- Carries three vibration motors behind the thin trowel sheet of a plastering machine. 300 a year.
- Datum: the middle of the part, x along the trowel.
- It spans between two ribs, whose facing sides are at x = ±400.
- The trowel's back lies 18 mm in front of the motors' mounting plane.
- Motors at x = −260, 0 and 260: feet 62 mm along x and 92 mm high, four M6 each on 44 × 76 mm. Each shakes with about 200 N at 50 Hz.
- At each end a pivot pin lies 15 mm below the middle line. Its 24 mm head goes in from the inboard side and needs the last 55 mm free.
- An M4 earth stud at x = −130, 30 mm below the middle.
- Wet mortar.

A flat trowel sheet would flap under the motors. I back it with a channel in 1.5 mm stainless 304, 800 mm long and 104 mm high, whose 18 mm legs are welded to the trowel. Together they form a closed box. Three motors pushing at once bend it with about 63 N·m next to the middle motor. There, at the edge of a window, the stress is about 40 MPa.

The height leaves a flat of 98 mm between the bends for the 92 mm feet. Motors and earth lead sit on pressed-in studs, because nobody can reach behind the sheet once it is welded. Their holes are drilled to size.

Each end has a slot 60 mm long and 30 mm high that passes the pivot pin and its head. Between the motors, two windows of 160 × 50 mm save weight. It is laser cut and folded, which suits 300 a year.

The model, in CadQuery:

```python
"""Backing channel. Carries the vibrators from rib to rib. Drawn lying on its legs: y is up the trowel, and z = 0 is the motors' mounting plane"""

import cadquery as cq

SIDES = (-1, 1)  # left, right; sizes along x are those of the right side
HEAD_PIVOT = (335, 275)
HEAD_MID = 290
TROWEL_T = 1.5
RIB_X = 400
CHANNEL_HALF, CHANNEL_H, CHANNEL_LEG = RIB_X, 104, 18
CHANNEL_WINDOW = ((50, 210), (-15, 35))
PIN_WAY_L, PIN_WAY_W = 60, 30  # slot in each end of the channel, to put in the pivot pin
VIBRATOR_XS = (-260, 0, 260)
VIBRATOR_HOLES = (44, 76)
HEAD_EARTH = (-130, -30)


def bar(width, height, r):
    """A bar as long as the channel, standing on the level of the legs' ends, its upper long edges rounded to r."""
    return (
        cq.Workplane("XY", origin=(0, 0, -CHANNEL_LEG))
        .box(2 * CHANNEL_HALF, width, height, centered=(True, True, False))
        .edges("|X and >Z")
        .fillet(r)
    )


def windows(x, y, length, width, r=12):
    """Cutters for a rounded window on each side of the channel."""
    return (
        cq.Workplane("XY")
        .pushPoints([(s * x, y) for s in SIDES])
        .rect(length, width)
        .extrude(-TROWEL_T)
        .edges("|Z")
        .fillet(r)
    )


VIBRATOR_STUDS = [
    (x + i * VIBRATOR_HOLES[0] / 2, j * VIBRATOR_HOLES[1] / 2)
    for x in VIBRATOR_XS
    for i in SIDES
    for j in SIDES
]

# square bends with an inside radius of TROWEL_T
channel = bar(CHANNEL_H, CHANNEL_LEG, 2 * TROWEL_T).cut(
    bar(CHANNEL_H - 2 * TROWEL_T, CHANNEL_LEG - TROWEL_T, TROWEL_T)
)

(x0, x1), (y0, y1) = CHANNEL_WINDOW
channel = channel.cut(windows((x0 + x1) / 2, (y0 + y1) / 2, x1 - x0, y1 - y0))
channel = channel.cut(windows(CHANNEL_HALF, HEAD_PIVOT[1] - HEAD_MID, 2 * PIN_WAY_L, PIN_WAY_W))

result = (
    channel
    .faces(">Z").workplane(origin=(0, 0, 0))
    .pushPoints(VIBRATOR_STUDS)
    .hole(6)
    .faces(">Z").workplane(origin=(0, 0, 0))
    .pushPoints([HEAD_EARTH])
    .hole(4)
)
```
